- Purpose: keep the ground off a servo arm that sticks out of the belly of a foam model aircraft, which lands on grass without wheels.
- Datum: the servo's axis at the end face of its case; distances ahead, up out of the belly, and outboard.
- The arm's tip reaches 14.8 mm up. The case begins 5.5 mm ahead of the axis, ends 14.5 mm behind it and reaches 5.5 mm up.
- The pushrod swings past 2.1 mm outboard of the datum, and must not be touched.
- The foam's surface lies 3 mm up at 26 mm ahead and 5 mm up at 8 mm ahead. The foam is 12 mm and 18 mm deep there. Just behind the case its surface lies 5.6 mm up, and it is 20 mm deep.
- Worst landing: 35 N on one side, from ahead and below.
- Quantity: 800 a year.

The ground comes from ahead, so the guard is a ramp that lifts the belly over the arm. It rises at about 37° to 18.3 mm, which is 3.5 mm above the arm's tip. The top corner is rounded by 1.5 mm so that it slides over grass.

The plastic is not the limit; the foam is. The first foot is 19 mm long and sits 7 to 10 mm deep, with about 5 mm of foam left beneath its front end. Its two glued sides give some 320 mm². If the foam bears 0.14 MPa in shear, that holds 45 N aimed at the foot's middle. But the ground strikes the top corner. Coming at 45°, the 35 N asked pass 19 mm from the foot's middle and twist it by 665 N mm, and the glued sides bear about 250 N mm. Alone, this foot would tear out of the foam at about 13 N.

So the guard has a second foot behind the servo, in a slit of its own: 10 mm long and 10 mm deep, from 16.5 to 26.5 mm behind the axis. A back that slopes down from the top corner joins the two and passes 1 mm over the case. The second foot's glued sides give 200 mm² and hold 28 N, 38 mm behind the first foot's middle: 1,060 N mm against the 665. It takes 17.5 N, and leaves the first foot 26 N of its 45. The back is lowest just ahead of the second foot, where 3.9 mm of its height are left; there it is bent to 17 MPa, and ABS bears about 40. The pushrod, which swings inward there, still clears the back by about 0.6 mm.

The wing's designer is asked for the second slit, on both sides: 2.5 mm wide and 11 mm long over its round ends, from 16 to 27 mm behind the axis, with its floor 4.4 mm below the axis. Since the back lies over the end of the case, the guard is glued in after the servo, and must come out before it.

It is flat ABS, 2 mm thick, cut by laser. Centred on the end of the servo case, it leaves 1.1 mm to the pushrod. The first foot's rear edge stands upright, 2 mm ahead of the case.

The model, in build123d:

```python
"""Arm guard. A ramp ahead of the servo's arm, which takes the ground in a landing. Flat: x aft from the aircraft's nose, y from the wing's root chord up out of the belly, which the code calls the equipment face.
The brief's datum, on the servo's axis, lies at x = 117.5, y = 5."""

from functools import cache
from build123d import *

PLAIN, EQUIPMENT = -1, 1
SPAN = 540
FIN_T = 6
TIP_X = SPAN / 2 - FIN_T
ROOT_CHORD, TIP_CHORD = 220, 170
SWEEP = 180  # of the tip's leading edge behind the nose
WASHOUT = 6  # the tip's leading edge stands so far off the root's plane: 2 degrees
ROOT_FACES = {EQUIPMENT: 10.5, PLAIN: -14.5}
TIP_FACES = {EQUIPMENT: 7.5, PLAIN: -9.5}
SECTION = [(0, 0), (0, 0.62), (0.07, 1.2), (0.38, 1.25), (0.65, 0.56), (1, 0.12)]  # Bezier poles of either face, in shares of chord and height
GUARD_X, GUARD_T, GUARD_FOOT, GUARD_TOP, GUARD_TOE, GUARD_R = 122, 2, (91, 110), 23.5, 1.5, 1.5
GUARD_REAR_FOOT = (134, 144)  # behind the servo; without it the ground twists the guard out of the foam
GUARD_BACK_Z, GUARD_INSIDE_R = 11.5, 0.5  # the back's underside, 1 mm over the servo's case, and its inside corners
GUARD_SLIT_Z = 0.6


def mix(a, b, share):
    return a + (b - a) * share


def blossom(points, steps):
    """De Casteljau's construction, with a parameter of its own for each step."""
    for t in steps:
        points = [mix(a, b, t) for a, b in zip(points, points[1:])]
    return points[0]


@cache
def parameter(share):
    """The section's parameter at that share of the chord."""
    low, high = 0, 1
    for _ in range(40):
        t = (low + high) / 2
        low, high = (t, high) if blossom([u for u, _ in SECTION], [t] * 5) < share else (low, t)
    return t if 0 < share < 1 else share


def section_poles(x, face):
    out = abs(x) / TIP_X
    chord, high = mix(ROOT_CHORD, TIP_CHORD, out), mix(ROOT_FACES[face], TIP_FACES[face], out)
    return [Vector(x, -SWEEP * out - u * chord, h * high + WASHOUT * out * (1 - u)) for u, h in SECTION]


def skin(x, share, face=EQUIPMENT):
    return blossom(section_poles(x, face), [parameter(share)] * 5)


def skin_z(x, aft, face=EQUIPMENT):
    front, back = -skin(x, 0).Y, -skin(x, 1).Y
    return skin(x, (aft - front) / (back - front), face).Z


front, rear = GUARD_FOOT
start, end = GUARD_REAR_FOOT
with BuildPart() as guard:
    with BuildSketch() as outline:
        Polygon((front, skin_z(GUARD_X, front) + GUARD_TOE), (front, GUARD_SLIT_Z), (rear, GUARD_SLIT_Z), (rear, GUARD_BACK_Z),
                (start, GUARD_BACK_Z), (start, GUARD_SLIT_Z), (end, GUARD_SLIT_Z), (end, skin_z(GUARD_X, end) + GUARD_TOE), (rear, GUARD_TOP), align=None)
        fillet(outline.vertices().sort_by(Axis.Y)[-1], GUARD_R)
        fillet([v for v in outline.vertices() if abs(v.Y - GUARD_BACK_Z) < 0.01], GUARD_INSIDE_R)
    extrude(amount=GUARD_T, dir=(0, 0, 1))

result = guard.part
```
